Forty a year are needed of this rod. Two of them guide the carriage of a small vertical lift, which stands in room air on a vacuum chamber. Heights count from the top of the lift's base.

- Base, aluminium: a 20.02 mm bore with its floor at -3, and an M12 thread below it down to -26.
- Top plate: a 20.02 mm bore from 232 to 235. An M8 x 20 screw comes down through the plate and reaches to 223.
- Carriage: bronze bushes with a 20.06 mm bore and oiled felt wipers. They slide over 75 mm at 2 mm/s.
- Load: the carriage tips with up to 85 N·m, and one rod may have to take it all through a bush 107 mm long under its rim. That presses each end of the rod sideways with 85/0.232 = 370 N.
- The bushes come within 25 mm of the base and 21 mm of the top plate.

The rod has to be straight, hard and smooth where bronze slides on it, and located exactly at both ends. Ground and chromed shaft of 20 mm is sold with that surface, so only its ends are machined, on the lathe.

- **Length:** the full diameter runs from -3 to 235, 238 mm. Both ends sit 3 mm deep in their bores, which take the side force; the threads only clamp.
- **Foot:** an M12 end reaching 20 mm below the shoulder. A 3.5 mm relief of 9.4 mm diameter lets the thread run out, so that the shoulder seats on the bore's floor.
- **Top:** an M8 thread 15 mm deep. The screw uses 12 mm of it.
- **Strength:** bending is greatest about 100 mm from an end: 370 N x 0.1 m = 37 N·m. Over a section modulus of 785 mm³ that is 47 MPa, low for this steel.

The hard chrome also protects the sliding surface from rust in room air.

The part in build123d (millimetres):

```python
"""Guide rod. Screwed into the base by its M12 end; both ends sit in bored seats."""

from functools import cache
from math import radians, tan
from build123d import *

ROOF_TOP = 1290
ROD_D = 20
TOWER_BASE_H = 50
TOWER_TOP_Z = 1572
TOWER_BASE_TOP = ROOF_TOP + TOWER_BASE_H
ROD_SUNK = 3
ROD_THREAD = 20
COARSE = {3: 0.5, 4: 0.7, 5: 0.8, 6: 1, 8: 1.25, 10: 1.5, 12: 1.75}
TAP_DRILL = {3: 2.5, 4: 3.3, 5: 4.2, 6: 5, 8: 6.8, 10: 8.5, 12: 10.2}
DRILL_POINT = tan(radians(20)) / 2
CUT = Mode.SUBTRACT


def level(z):
    return Plane.XY.offset(z)


def turned(profile, on=Plane.XY, mode=Mode.ADD, arc=360):
    """A profile of (diameter, z) revolved about the plane's z; a third figure chamfers that corner."""
    points, outline = [Vector(d / 2, z) for d, z, *_ in profile], []
    for before, corner, after, (_, _, *bevel) in zip(points[-1:] + points, points, points[1:] + points, profile):
        outline += [corner + (other - corner).normalized() * bevel[0] for other in (before, after)] if bevel else [corner]
    with BuildSketch(Plane(on.origin, x_dir=on.x_dir, z_dir=-on.y_dir)) as half:
        Polygon(*outline, align=None)
    revolve(half.sketch, Axis(on.origin, on.z_dir), arc, mode=mode)


@cache
def blind_hole(d, depth, core, end):
    with BuildPart() as room:
        turned([(0, 0), (d, 0), (d, -depth), (core, -depth), (core, -end), (0, -end - DRILL_POINT * core)])
    return room.part


def tap(d, depth, at=((0, 0),), on=Plane.XY):
    """Blind threads in a face that looks along the plane's z; the core hole goes two pitches deeper."""
    with Locations(on), Locations(*at):
        add(blind_hole(d, depth, TAP_DRILL[d], depth + 2 * COARSE[d]), mode=CUT)


ROD_L = TOWER_TOP_Z - TOWER_BASE_TOP

foot, tip, top = -ROD_SUNK, -ROD_SUNK - ROD_THREAD, ROD_L + ROD_SUNK
with BuildPart() as rod:
    turned([(0, tip), (12, tip, 1.2), (12, foot - 3.5), (9.4, foot - 3.5), (9.4, foot), (ROD_D, foot, 0.5), (ROD_D, top, 0.5), (0, top)])
    tap(8, 15, on=level(top))

result = rod.part
```
